If a lifter's carriage overruns its top switch, this block ends the travel. It stands on an upright steel strip 40 mm wide and 11 mm thick, with a 6 mm dowel that stands 13 mm out of it and an M6 thread 10 mm above and below the dowel. The guide rail on the same strip ends 23 mm below the dowel. A buffer pad, 38 x 15 mm, hangs under the block on two M4 screws 24 mm apart. Its seat is 20 mm below the dowel, and its middle is 52 mm in front of the strip. The carriage can press up on the pad with 5,000 N. The hall is dry, and 240 are needed a year.

Bright square bar of 40 mm already has the right section, so the block is only sawn to 60 mm, which just covers the pad, then faced, drilled, reamed and zinc plated. S235 is ample for a solid block of this size.

The push acts 52 mm out, a moment of 260 N m that pries the lower screw off the strip. With the top edge as heel, the screws have levers of 30 and 10 mm, and the lower one sees about 7.8 kN. An M6 tightened to 15 N m holds some 12 kN.

Friction alone can't be trusted with 5,000 N, so a dowel between the screws takes the blow, at 177 N/mm² in shear. The screw heads are sunk 24.5 mm, which leaves 35.5 mm of metal under them and lets a 45 mm screw reach the strip. The pad's M4 threads lie on either side of these deep holes.

The part in CadQuery (millimetres):

```python
"""Upper stop, drawn standing on the face that meets the strip: the origin is the dowel's middle on that face, z runs out from the strip, and +Y, the pad's side, points down once it is mounted."""

import cadquery as cq

PITCH = {3: 0.5, 4: 0.7, 5: 0.8, 6: 1, 8: 1.25}
CORE = {3: 2.5, 4: 3.3, 5: 4.2, 6: 5, 8: 6.8}
CLEAR = {3: 3.4, 4: 4.5, 5: 5.5, 6: 6.6, 8: 9}
SINK = {5: (9.5, 5.5), 6: (11, 6.5), 8: (14, 8.5)}
DOWEL_SLIP = 6.03
DOWEL_DRILL = 5.8
LEAD_IN = 0.5
STOP, STOP_REACH, STOP_EDGE, STOP_PITCH = 40, 60, 1, 20
UPPER_GRIP = 35.5
STOP_DOWEL_DEEP = 14
STOP_SCREWS = [(0, -STOP_PITCH / 2), (0, STOP_PITCH / 2)]
PAD_X = 52
PAD_DEEP = 8
PAD_SCREWS = [(-12, 0), (12, 0)]


def drilled(size, thread):
    """Depth of the core hole under a blind thread."""
    return thread + 3 * PITCH[size]


def blind_dowel(diameter, depth):
    """A reamed hole with its lead-in and the drill's end below it, as a tool standing on the XY plane."""
    return (
        cq.Workplane("XZ")
        .polyline([
            (0, 0),
            (diameter / 2 + LEAD_IN, 0),
            (diameter / 2, LEAD_IN),
            (diameter / 2, depth),
            (DOWEL_DRILL / 2, depth),
            (DOWEL_DRILL / 2, depth + 1),
            (0, depth + 1),
        ])
        .close()
        .revolve(360, (0, 0, 0), (0, 1, 0))
    )


length = STOP_REACH
grip = UPPER_GRIP

stop = (
    cq.Workplane("XY")
    .rect(STOP, STOP)
    .extrude(length)
    .edges("|Z")
    .fillet(STOP_EDGE)
    .faces(">Z")
    .workplane(origin=(0, 0, length))
    .pushPoints(STOP_SCREWS)
    .cboreHole(CLEAR[6], SINK[6][0], length - grip)
    .cut(blind_dowel(DOWEL_SLIP, STOP_DOWEL_DEEP))
    .faces(">Y")
    .workplane(origin=(0, STOP / 2, length - STOP_REACH + PAD_X))
    .pushPoints(PAD_SCREWS)
    .cboreHole(CORE[4], 4, PAD_DEEP, drilled(4, PAD_DEEP))
)

result = stop
```
